Above a robot's tablet sits a camera in an open-fronted cap. The front of that cap must be closed, and the tablet kept from falling forward. Datum: middle of the tablet's face; x sideways, z up, y rearward.
- The cap's front lies at y = 0. Its outline spans x = ±86 from z = 111.5 to 141, with 18 mm upper corners. A turret of ±49 rises to z = 174, with 8 mm corners, and 3 mm in the angles where it meets the shoulders. The lowest corners have 2 mm. The edges must match.
- Pilot holes for 2.2 mm tapping screws, with heads 4.2 across and 1.8 high: (±42, 166.5), (±81, 117).
- Camera lens: 14.4 across at z = 154, reaching 2.9 ahead of y = 0. It must not be touched when the head is laid down.
- Tablet: edges at x = ±76 and z = 127. Its display ends at z = 109, and its own camera at (14, 116) must see out. A separate foot cap holds its lower end.
- Load: a 20 N tug at the tablet.
- Wiped with disinfectant; 40 needed a year.

The lens sets the thickness. It stands 2.9 mm proud of the cap, so a plate of 3.4 mm leaves it 0.5 mm below the surface, safe when the head lies on its face. A 15 mm hole clears the barrel by 0.3 mm.

The outline repeats the cap's. A window, open at the bottom, runs up to z = 124 between x = ±66. It covers the tablet's top edge by 3 mm and each side by 10, which holds the tablet in, and it leaves display and front camera free.

Counterbores of 4.6 mm, 1.8 deep, sink the screw heads flush, so a cloth doesn't catch. The 1.6 mm left under them is ample for a 20 N tug shared by four screws. The front edge is rounded by 1 mm.

It is sintered in PA12 and painted. Printing it face down suits a flat piece, and no tool has to be paid for.

The model, in build123d:

```python
"""Cap face."""

from build123d import *

CLEAR = {2.2: 2.7, 2.5: 2.9, 3: 3.4, 4: 4.5, 5: 5.5, 6: 6.6}
SIDES = (1, -1)  # left, right
BACK = (0, 1, 0)
CAP_HALF, CAP_Z, CAP_R, TURRET_HALF, TURRET_TOP, TURRET_R = 86, (111.5, 141), 18, 49, 174, 8
FACE_Y = -3.4
FACE_SEAT = -1.6
FACE_WINDOW = (66, 124)
LENS_Z = 154
LENS_D = 15
FACE_SCREWS = [(x * 42, 166.5) for x in SIDES] + [(x * 81, 117) for x in SIDES]


def post(at, along, d, length, mode=Mode.ADD):
    """A cylinder that starts at a point."""
    with Locations(Plane(at, z_dir=along)):
        Cylinder(d / 2, length, align=(Align.CENTER, Align.CENTER, Align.MIN), mode=mode)


def bore(at, along, d, depth):
    post(at, along, d, depth, Mode.SUBTRACT)


def outline(points, plane=Plane.XY, radius=0):
    """A sketch of a polygon, with one radius for all corners or one for each."""
    with BuildSketch(plane) as sketch:
        with BuildLine():
            Polyline(*points, close=True)
        make_face()
        for (u, v), r in zip(points, radius if isinstance(radius, (tuple, list)) else [radius] * len(points)):
            if r:
                fillet(sketch.vertices().sort_by_distance((u, v, 0))[0], r)
    return sketch.sketch


def mirrored(half):
    """A symmetric polygon from its half on the positive side."""
    return [*half, *[(-u, v) for u, v in reversed(half)]]


def front(y):
    """A plane across the head at that depth, with X to the left and Y up."""
    return Plane.XZ.offset(-y)


def cap_outline(y):
    """The camera cap from the front: shoulders, and the turret on them."""
    half = [(CAP_HALF, CAP_Z[0]), (CAP_HALF, CAP_Z[1]), (TURRET_HALF, CAP_Z[1]), (TURRET_HALF, TURRET_TOP)]
    radii = [2, CAP_R, 3, TURRET_R]
    return outline(mirrored(half), front(y), radii + radii[::-1])


with BuildPart() as part:
    extrude(cap_outline(FACE_Y), -FACE_Y, dir=BACK)
    fillet(part.edges().group_by(Axis.Y)[0], 1)
    extrude(outline(mirrored([(FACE_WINDOW[0], 100), FACE_WINDOW]), front(FACE_Y), 3), -FACE_Y, dir=BACK, mode=Mode.SUBTRACT)
    bore((0, FACE_Y, LENS_Z), BACK, LENS_D, -FACE_Y)
    for x, z in FACE_SCREWS:
        bore((x, FACE_Y, z), BACK, CLEAR[2.2], -FACE_Y)
        bore((x, FACE_Y, z), BACK, 4.6, FACE_SEAT - FACE_Y)

result = part.part
```
